- Links the shoulder and elbow reducers of a robot arm, 700 mm apart. Datum: shoulder axis on the arm's inner face; x toward the elbow, z toward the back.
- Shoulder reducer: output 132 mm across, 38 mm inside that face, within a 186 mm flange; six M14 at (±30, ±38) and (0, ±42), 10 mm pin at (16, 53).
- Elbow reducer, same depth: output 100 mm, flange 138 mm; six M10 at (±23, ±33) and (0, ±36) from its axis, 6 mm pin at (−35, 27).
- A 31 mm cable sleeve enters from outside near the shoulder and leaves near the elbow.
- Two stop pins stand out of the inner face: seat 28 × 48 mm deep at (119, −31), and 24 × 44 mm at (720, 88).
- Peak torque 1,500 N m at the shoulder, 612 at the elbow; 17 kN on the shoulder pin.
- Every kilogram loads the shoulder drive. 800 a year.

Weight counts here, so the arm is A356 aluminium, sand cast with a core and tempered to T6. The core leaves a closed box with walls of about 9 mm between the joints, thinned to 4.5 mm under the middle of the groove along the outside, and the cable runs inside it. The arm is 82 mm thick and about 150 mm deep at its narrowest. There the shoulder's peak torque gives roughly 1,500 N m / 144 cm³ = 10 MPa, so the section has strength to spare.

Both reducers sink into rooms in the inner face, which keeps the arm close to the joints. Each is screwed through 20 mm of floor from a pocket on the outside. The M14 seats are 33 mm wide and take 28 mm washers. A preload of about 76 kN then presses on 427 mm², or 180 MPa.

The two pockets also let the cable sleeve in and out. Cast bosses surround the stop pins' seats. The front is hollowed in a long curve, and the ends are round about the joints.

The part in CadQuery (millimetres):

```python
"""Upper arm. The shoulder axis is the y axis; the inner face lies at y = -96 and the outer one at y = -178."""

import math
import cadquery as cq


class Cycloid:
    def __init__(self, flange, output, bolt, bolts, dowel, dowel_at):
        self.flange, self.output = flange, output
        self.bolt, self.bolts = bolt, bolts
        self.dowel, self.dowel_at = dowel, dowel_at


class StopPin:
    """Diameter, depth of its seat, wall of its buffer, distance from the axis."""

    def __init__(self, d, seat, wall, r):
        self.d, self.seat, self.wall, self.r = d, seat, wall, r


ARM_LENGTH = 700
RANGE = {"waist": (-165, 165), "shoulder": (-95, 70), "elbow": (-85, 75), "roll": (-180, 180), "bend": (-115, 115), "twist": (-360, 360)}
PRINT = 25  # length of a core print
LEAD = 0.8  # lead-in chamfer of seats and spigots
PITCH = {3: 0.5, 4: 0.7, 5: 0.8, 6: 1, 8: 1.25, 10: 1.5, 12: 1.75, 14: 2}
CLEAR = {3: 3.4, 4: 4.5, 5: 5.5, 6: 6.6, 8: 9, 10: 11, 14: 15.5}
SHOULDER_GEAR = Cycloid(186, 132, 14, [(x, side * z) for side in (1, -1) for x, z in ((-30, 38), (0, 42), (30, 38))], 10, (16, 53))
ELBOW_GEAR = Cycloid(138, 100, 10, [(x, side * z) for side in (1, -1) for x, z in ((-23, 33), (0, 36), (23, 33))], 6, (-35, 27))
GEAR_OUT = 39
WELLS, WELL_D = 0.52, 0.36  # distance and diameter of the two planet gears' wells, as shares of the output's diameter
FACE_GROOVE = (2.8, 1.5)  # width and depth for a cord of 2. The reducers' output faces are flat, and the grooves are milled in the links
SHOULDER_PIN = StopPin(22, 48, 5, 123)
ELBOW_PIN = StopPin(18, 44, 5, 90)
PIN_STEP = 3
PIN_BOSS_WALL = 12
KEEPER_GAP = 5.5
OVERRUN = 1.5
STOP = (52, 22, 22)
ZERO_KEY = 8
ZERO_DEPTH = 4
DRUM_R = 102
DRUM_NEAR = -95
SHOULDER_STOP_ANGLE = -33.75
ARM_IN, ARM_PARTING, ARM_CREASE, ARM_OUT, ARM_WALL = -96, -102, -167, -178, 9
ARM = [(0, 0, 105), (400, -750, -737), (455, -340, -325), (700, 0, 85), (690, 12, 90), (260, -2157, 2300), (50, -8, 142)]
ARM_FACE = [(0, 0, 96), (392, -716, -719), (445, -318, -320), (700, 3, 75), (688, 14, 81), (260, -2157, 2293), (50, -8, 135)]
SHOULDER_POCKET = [(-3, 3, 82), (122, 40, 24), (70, 45, 68), (25, 20, 95)]
ELBOW_POCKET = [(703, 0, 60), (680, 14, 62), (638, 48, 30)]
POCKET_FLOOR, POCKET_DEEP, BOLT_SEAT, TUNNEL = -160, -139, -154, (106, 618)
ARM_BOSSES = [(196, 29), (196, 90), (563, 27), (563, 88)]  # tapped pads for the user's fittings
ARM_FLUTE = ((190, 58), (390, 65), (587, 56), 13, 4.5)  # start, middle, end, half width, depth
ARM_PLUGS = [(-51, -12), (662, 0)]
SADDLES = [(158, 58), (597, 56)]
SADDLE_SPAN = 68
ELBOW_DRUM_R = 71
ELBOW_STOP = (38.5, -57, 84, -12)  # x, y, z, angle
ELBOW_LUG_R = 98


def polar(r, angle, x=0, y=0):
    return x + r * math.cos(math.radians(angle)), y + r * math.sin(math.radians(angle))


def flipped(spots):
    return [(u, -v) for u, v in spots]


def near(y, x=0, z=0):
    return cq.Location(cq.Plane((x, y, z), (1, 0, 0), (0, -1, 0)))


def far(y, x=0, z=0):
    return cq.Location(cq.Plane((x, y, z), (1, 0, 0), (0, 1, 0)))


def raised(place, h):
    return place * cq.Location((0, 0, h))


def clocked(place, angle):
    return place * cq.Location((0, 0, 0), (0, 0, 1), angle)


def outline(circles, inset=0):
    """Arcs and tangents that run anticlockwise round circles (x, y, r)."""
    circles = [(x, y, r - inset) for x, y, r in circles]
    pairs = list(zip(circles, circles[1:] + circles[:1]))
    normals = [
        math.degrees(math.atan2(by - ay, bx - ax) - math.acos((p - q) / math.hypot(bx - ax, by - ay)))
        for (ax, ay, p), (bx, by, q) in pairs
    ]
    x, y, r = circles[0]
    line = cq.Workplane("XY").moveTo(*polar(r, normals[-1], x, y))
    for k, ((ax, ay, p), (bx, by, q)) in enumerate(pairs):
        start, sweep_angle = normals[k - 1], (normals[k] - normals[k - 1]) % math.copysign(360, p)
        line = line.threePointArc(
            polar(p, start + sweep_angle / 2, ax, ay), polar(p, start + sweep_angle, ax, ay)
        ).lineTo(*polar(q, normals[k], bx, by))
    return line.close().val()


def layered(place, layers):
    """A solid through outlines: (height over the plane, circles, inset)."""
    return cq.Solid.makeLoft([outline(circles, inset).moved(raised(place, h)) for h, circles, inset in layers], True)


def stepped(place, circles, steps):
    """A solid through one outline at (height, inset)."""
    return layered(place, [(h, circles, inset) for h, inset in steps])


def turned(profile):
    """A solid of revolution about the z axis: (radius, height)."""
    return cq.Workplane("YZ").polyline(profile).close().revolve(360, (0, 0), (0, 1))


def peg(place, r, h0, h1, taper=0):
    """A cylinder on the plane's normal, or a cone that is narrower by taper at h1."""
    return turned([(0, h0), (r, h0), (r - taper, h1), (0, h1)]).val().moved(place)


def hole_profile(d, depth, kind, through):
    r = d / 2
    if through or kind == "spot":
        return [(0, 0), (r, 0), (r, -depth), (0, -depth)]
    if kind == "jig ream":
        return [(0, 0), (r, 0), (r, -depth), (0, -depth - r * math.tan(math.radians(31)))]
    pitch = PITCH[d]
    core, end = r - pitch / 2, depth + 3 * pitch
    return [(0, 0), (r, 0), (r, -depth), (core, -depth), (core, -end), (0, -end - core * math.tan(math.radians(20)))]


def holes(place, spots, d, depth, kind="tap", through=False):
    hole = turned(hole_profile(d, depth, kind, through)).val()
    return [hole.moved(place * cq.Location((u, v, 0))) for u, v in spots]


def groove(place, length, d, width, depth):
    """A groove along a slot's outline, which is given by its middle line."""
    tool = cq.Workplane("XY").slot2D(length + width, d + width).slot2D(length - width, d - width).extrude(-depth)
    return [tool.val().moved(place)]


def round_seat(place, d, height, fit=False):
    r = d / 2
    mouth = [(r, height - LEAD), (r + LEAD, height)] if fit else [(r, height)]
    return [turned([(0, 0), (r, 0), *mouth, (0, height)]).val().moved(place)]


def oblong_seat(place, w, h, r, height):
    return [cq.Workplane("XY").rect(w, h).extrude(height).edges("|Z").fillet(r).val().moved(place)]


def zero_slot(face, angle, r0, r1, width=ZERO_KEY):
    """A radial slot for the zeroing key, in a face whose origin is on the axis."""
    place = clocked(face, angle) * cq.Location(((r0 + r1) / 2, 0, -ZERO_DEPTH))
    return oblong_seat(place, r1 - r0, width, 0.42 * width, ZERO_DEPTH)


def earth_cuts(seat, spot_face):
    """The bare seat and the thread of a link's earth screw."""
    return [holes(raised(seat, spot_face), [(0, 0)], 16, spot_face, "spot"), holes(seat, [(0, 0)], 5, 8)]


def buffer_r(pin):
    return pin.d / 2 + pin.wall


def seat_r(pin):
    return pin.d / 2 + PIN_STEP


def keeper(pin):
    return [(seat_r(pin) + KEEPER_GAP, 0)]


def pin_cuts(pin, face):
    """The seat and the keeper's thread of a stop pin."""
    return [round_seat(raised(face, -pin.seat), 2 * seat_r(pin), pin.seat, True), holes(face, keeper(pin), 5, 12)]


SHOULDER_REACH = STOP[1] / 2 + buffer_r(SHOULDER_PIN)  # from the middle of a block to the pin that meets it
SHOULDER_PIN_ANGLE = SHOULDER_STOP_ANGLE + math.degrees(math.asin(SHOULDER_REACH / SHOULDER_PIN.r)) - 90 - RANGE["shoulder"][0] + OVERRUN
SHOULDER_ZERO = 210


def round_wells(g):
    """Length and width of the middle line of the output's O-ring, which leaves the screws outside the grease."""
    d = WELL_D * g.output + 2 * FACE_GROOVE[0]
    return WELLS * g.output + d, d


def hub_cuts(gear, x):
    face = DRUM_NEAR - GEAR_OUT
    return [
        round_seat(far(face + 4, x), gear.flange + 4, ARM_IN - face - 4),  # room of the reducer
        round_seat(far(face, x), gear.output, 4, True),  # pilot of the output
        groove(far(face, x), *round_wells(gear), *FACE_GROOVE),  # groove of the output's O-ring
        holes(far(face, x), gear.bolts, CLEAR[gear.bolt], face - POCKET_FLOOR, "drill", True),  # output screws
        holes(near(POCKET_FLOOR - 1, x), gear.bolts, 2 * gear.bolt + 5, BOLT_SEAT - POCKET_FLOOR + 1, "spot"),  # seats of the output screws; each three run into one recess
        holes(far(face, x), flipped([gear.dowel_at]), gear.dowel, gear.dowel + 3, "jig ream"),  # output dowel
    ]


SADDLE_SCREWS = [(x, z + side * SADDLE_SPAN / 2) for x, z in SADDLES for side in (-1, 1)]
STOP_U = ELBOW_STOP[0] * math.cos(math.radians(ELBOW_STOP[3])) + ELBOW_STOP[2] * math.sin(math.radians(ELBOW_STOP[3]))  # from the elbow axis along its block
ELBOW_PIN_ANGLE = ELBOW_STOP[3] + math.degrees(math.acos((STOP_U - STOP[0] / 2 - buffer_r(ELBOW_PIN)) / ELBOW_PIN.r)) - 90 + RANGE["elbow"][1] + OVERRUN
ARM_PINS = [
    (pin, clocked(far(ARM_IN, *polar(pin.r, angle, x)), -angle - 55))
    for pin, angle, x in ((SHOULDER_PIN, SHOULDER_PIN_ANGLE, 0), (ELBOW_PIN, ELBOW_PIN_ANGLE, ARM_LENGTH))
]
ARM_HUMP = [(*polar(r, ELBOW_PIN_ANGLE + turn, ARM_LENGTH), seat_r(ELBOW_PIN) + PIN_BOSS_WALL) for r, turn in ((58, -42), (ELBOW_PIN.r, 0), (72, 42))]  # round the elbow's stop pin
ARM_EARTH = near(POCKET_DEEP + 0.5, 629, 33)  # deep in the elbow's pocket
ARM_CUTS = [
    oblong_seat(far(ARM_IN, 340, 18), 960, 300, 40, 6),  # inner face
    *hub_cuts(SHOULDER_GEAR, 0),
    *hub_cuts(ELBOW_GEAR, ARM_LENGTH),
    *(cut for pin, face in ARM_PINS for cut in pin_cuts(pin, face)),
    zero_slot(far(ARM_IN), 90 - SHOULDER_ZERO, DRUM_R - 12, DRUM_R + 18),
    zero_slot(far(ARM_IN, ARM_LENGTH), 180, ELBOW_DRUM_R + 4, ELBOW_LUG_R + 26),
    *earth_cuts(ARM_EARTH, 10),
    holes(near(POCKET_FLOOR - 1), ARM_PLUGS, 15, 3, "spot"),  # seats of the grease plugs
    holes(near(POCKET_FLOOR + 2), ARM_PLUGS, 8, DRUM_NEAR - GEAR_OUT - POCKET_FLOOR - 2, "tap", True),  # grease ports
    holes(near(ARM_OUT - 1), SADDLE_SCREWS, 10, 2, "spot"),  # seats of the saddle screws
    holes(near(ARM_OUT + 1), SADDLE_SCREWS, CLEAR[4], ARM_WALL, "drill", True),  # saddle screws
    holes(near(ARM_OUT - 1.5), ARM_BOSSES, 6, ARM_WALL + 2, "tap", True),  # user's pads
]


def upper_arm_skin():
    arm = cq.Workplane(obj=layered(near(0), [(-ARM_IN - 2, ARM, 1), (-ARM_PARTING, ARM, 0), (-ARM_CREASE, ARM, 1.4), (-ARM_OUT - 1.5, ARM_FACE, -3.5), (-ARM_OUT, ARM_FACE, 0)]))
    (x0, z0), (xm, zm), (x1, z1), half, depth = ARM_FLUTE
    r = (half ** 2 + depth ** 2) / (2 * depth)
    path = cq.Edge.makeThreePointArc(
        cq.Vector(x0 - 10, ARM_OUT - r - 0.4, z0),
        cq.Vector(xm, ARM_OUT - r + depth, zm),
        cq.Vector(x1 + 10, ARM_OUT - r - 0.4, z1),
    )
    start, along = path.positionAt(0), path.tangentAt(0)
    flute = cq.Workplane(cq.Plane(start, along.cross(cq.Vector(0, 0, 1)), along)).circle(r).sweep(path)
    arm = arm.cut(flute)
    arm = arm.union(stepped(near(0), ARM_HUMP, [(-ARM_IN - 2, 1), (-ARM_PARTING, 0), (ELBOW_PIN.seat - ARM_IN + 2, 1), (-ARM_CREASE - 5, 20)]))
    for x, z in ARM_BOSSES:
        arm = arm.union(peg(near(ARM_OUT, x, z), 14, -3, 1.5, 1))
    return arm


def upper_arm_cores():
    core = cq.Workplane(obj=layered(near(0), [(ARM_WALL - ARM_IN, ARM, ARM_WALL + 4), (ARM_WALL + 4 - ARM_IN, ARM, ARM_WALL), (-ARM_CREASE - 6, ARM, ARM_WALL + 1), (-ARM_OUT - ARM_WALL, ARM_FACE, 4)]))
    core = core.intersect(cq.Workplane("XZ").moveTo(sum(TUNNEL) / 2, 0).rect(TUNNEL[1] - TUNNEL[0], 400).extrude(200))
    for pocket in (SHOULDER_POCKET, ELBOW_POCKET):
        core = core.union(stepped(near(0), pocket, [(-POCKET_DEEP, 6), (4 - POCKET_DEEP, 2), (-ARM_OUT, 0), (PRINT - ARM_OUT, 2)]))
    for x, r in ((-70, 132), (ARM_LENGTH + 50, 101)):  # floors that the reducers are screwed to
        core = core.cut(peg(near(0, x), r + 27, -POCKET_DEEP - 1, -POCKET_FLOOR, 27))
    boss = [(*polar(SHOULDER_PIN.r, SHOULDER_PIN_ANGLE - turn), seat_r(SHOULDER_PIN) + PIN_BOSS_WALL + 2) for turn in (0, 16)]  # of the stop pin; it runs into the front wall
    core = core.cut(stepped(near(0), boss, [(-ARM_IN, 0), (SHOULDER_PIN.seat + 7 - ARM_IN, 5)]))
    rooms = [
        turned([(0, 7 - GEAR_OUT), (r - 1, 7 - GEAR_OUT), (r, 2), (r - 2, PRINT), (0, PRINT)])
        .faces("<Z").edges().fillet(4)
        .val().moved(far(ARM_IN, x))
        for r, x in ((SHOULDER_GEAR.flange / 2 - 2, 0), (ELBOW_GEAR.flange / 2 - 2, ARM_LENGTH))
    ]
    return [core, *rooms]


arm = upper_arm_skin()
for core in upper_arm_cores():
    arm = arm.cut(core)
for tools in ARM_CUTS:
    arm = arm.newObject([arm.val().cut(*tools)])

result = arm
```
